Please design the hub of the drive wheel for our tote cart; we need 120 a year. It joins a rubber tyre to a 12 mm axle.

Measure outward along the axle from the end face of the belt pulley, which the hub butts against. That face is 40 mm across. The axle ends at 20.5 mm, and a 20 mm end washer must seat at 21 mm, so that its screw clamps the hub and not the axle. A 4 mm wide parallel key stands 1.5 mm out of the axle and ends at 15 mm. The tyre is cured onto the hub at 105 mm diameter and runs from -4 to 26 mm. The pulley's 70 mm flange begins at -8 mm.

The wheel carries 160 N, for a moment 350 N, and passes up to 10 N m when the brakes lock, on dry indoor floors. The tyre must never creep round or off.

Clamping faces 21 mm apart under a tyre 30 mm wide give the section: a full-width rim with a dish in each side, 4 mm deep toward the pulley and 5 mm toward the washer. Both dishes are 88 mm across, which leaves a rim 8.5 mm thick.

Aluminium 6061-T6, turned from bar, needs no mould. The key is the hardest-worked spot: 10 N m at 6 mm radius is 1,670 N, on about 13 x 1.5 mm of keyway side, or 85 MPa, which the alloy bears easily. The keyway is 4 mm wide and reaches 1.8 mm beyond the bore, clear of the key's top.

Two grooves round the rim, 4 mm wide and 1.5 deep, let the rubber lock in sideways as well as bond. Six 18 mm holes on a 62 mm circle take out 6 x 254 mm² x 21 mm = 32 cm³, about 87 g. They start 22 mm from the centre, so the pulley's 20 mm radius keeps its whole seat. The bore has 0.5 mm lead-ins.

The part in OpenSCAD (millimetres):

```openscad
// Wheel hub. z points outward along the axle from the rim's inner face; the pulley's end face, the brief's zero, lies at z = 4.

$fn = 144;

WHEEL_W = 30;
HUB_D = 105;
DISH_D = 88;
DISH_IN = 4;
DISH_OUT = 5;
DISH_R = 1.5;
RIM_GROOVE = [4, 1.5];  // width, depth
RIM_GROOVE_PITCH = 12;
HUB_HOLES = 6;
HUB_HOLE_D = 18;
HUB_HOLE_PCD = 62;
BEARING_BORE = 12;
KEY_W = 4;
KEY_OVER = 1.8;
LEAD_IN = 0.5;
eps = 0.01;

// The hub as the tyre meets it.
module wheel_rim() {
    width = RIM_GROOVE[0];
    deep = RIM_GROOVE[1];
    difference() {
        square([HUB_D / 2, WHEEL_W]);
        for (side = [-1, 1])
            translate([HUB_D / 2, WHEEL_W / 2 + side * RIM_GROOVE_PITCH / 2])
                square([2 * deep, width], center = true);
    }
}

// Section of a dish, centred on the rim face that it opens.
module dish(depth) {
    offset(r = DISH_R, $fn = 32)
        offset(delta = -DISH_R)
            square([DISH_D, 2 * depth], center = true);
}

// Section of the bore between the dish floors, with a lead-in at each end.
module bearing_bore() {
    r = BEARING_BORE / 2;
    top = WHEEL_W - DISH_OUT;
    polygon([
        [-1, DISH_IN - eps],
        [r + LEAD_IN + eps, DISH_IN - eps],
        [r, DISH_IN + LEAD_IN],
        [r, top - LEAD_IN],
        [r + LEAD_IN + eps, top + eps],
        [-1, top + eps]
    ]);
}

module hub() {
    difference() {
        rotate_extrude()
            difference() {
                wheel_rim();
                dish(DISH_IN);
                translate([0, WHEEL_W]) dish(DISH_OUT);
                bearing_bore();
            }

        // Keyway and hub holes
        translate([0, 0, -eps])
            linear_extrude(WHEEL_W + 2 * eps) {
                translate([0, -KEY_W / 2])
                    square([BEARING_BORE / 2 + KEY_OVER, KEY_W]);
                for (i = [0 : HUB_HOLES - 1])
                    rotate(i * 360 / HUB_HOLES)
                        translate([HUB_HOLE_PCD / 2, 0])
                            circle(d = HUB_HOLE_D);
            }
    }
}

hub();
```
